- Job: gives a ball guide rail a straight, flat bed on the upright post of a manipulator's tool. A carriage with the gripper runs up and down on the rail.
- Post: square tube, 40 x 40 x 3 mm, not straight enough for the rail by itself. It has 6.6 mm holes behind every rail screw.
- Ram foot: a plate welded to the post before the bed is milled, 5 mm below the rail's lower end. It spans the post's whole width and stands 58 mm out from its face.
- Rail: 23 mm wide, 760 mm long, with 13 M6 screws at 60 mm pitch, the first 20 mm from the end. The screws reach 11 mm beyond the rail's underside.
- The rail needs a bed flat within 0.05 mm and an edge to be pushed against.
- The rail's underside lies 6 mm in front of the post.
- Load: about 150 Nm, which tries to tip the carriage off the rail, on two blocks 91 mm apart.
- 100 a year.

A 3 mm tube wall is too thin to hold M6 threads and too uneven for a ball rail. A bar on its face solves both. I saw it from 30 x 8 mm flat S235, 750 mm long, and weld it to the post.

Welding bends the post a little, so the bed is milled only afterwards, in one setting, flat within 0.05 mm. The cut takes 2 mm off and leaves 6 mm. Along one edge a strip 3.5 mm wide stays at full height. It is the shoulder that the rail is pushed against, so the rail lies straight without being measured in.

The bar starts 10 mm above the rail's lower end, to make room for the cutter. The ram foot is only 5 mm below the rail. On a bar that started level with the rail, any cutter over 10 mm in diameter would hit the foot before the shoulder is finished, and a thinner one would have to reach 52 mm down beside the foot. With the shorter bar, a 20 mm cutter, 60 mm out of its holder, passes the foot with 5 mm to spare. The rail overhangs the bar by 10 mm, and its first screw sits 10 mm from the bar's end.

The tipping moment pulls on the rail with 150 / 0.091 = 1.65 kN at one block. At a 60 mm pitch that falls on one or two screws. Each has 6 mm of thread, one diameter, in the bar. Its end runs free through the post's hole.

The model, in CadQuery:

```python
"""Rail seat. x runs out from the post's face; z is the height above the floor with the arm level, so the seat starts at 730."""

import cadquery as cq

SEAT_W, SEAT_BAR, SEAT_T = 30, 8, 6             # the rail's seat and its shoulder are milled after the post is welded, flat within 0.05
GUIDE_Z = 720
SEAT_Z = GUIDE_Z + 10                           # a 20 mm cutter finishes the shoulder clear of the ram foot
GUIDE_LEN = 760
GUIDE_PITCH = 60
GUIDE_W = 23
GUIDE_SCREWS = [GUIDE_Z + 20 + GUIDE_PITCH * k for k in range(13)]


def make_rail_seat():
    return (
        cq.Workplane("XY", origin=(0, 0, SEAT_Z))
        .polyline([
            (0, -SEAT_W / 2),
            (SEAT_BAR, -SEAT_W / 2),
            (SEAT_BAR, -GUIDE_W / 2),
            (SEAT_T, -GUIDE_W / 2),
            (SEAT_T, SEAT_W / 2),
            (0, SEAT_W / 2),
        ])
        .close()
        .extrude(GUIDE_Z + GUIDE_LEN - SEAT_Z)
        .copyWorkplane(cq.Workplane("YZ"))
        .pushPoints([(0, z) for z in GUIDE_SCREWS])
        .circle(6 / 2)
        .cutBlind(SEAT_T)
    )


result = make_rail_seat()
```
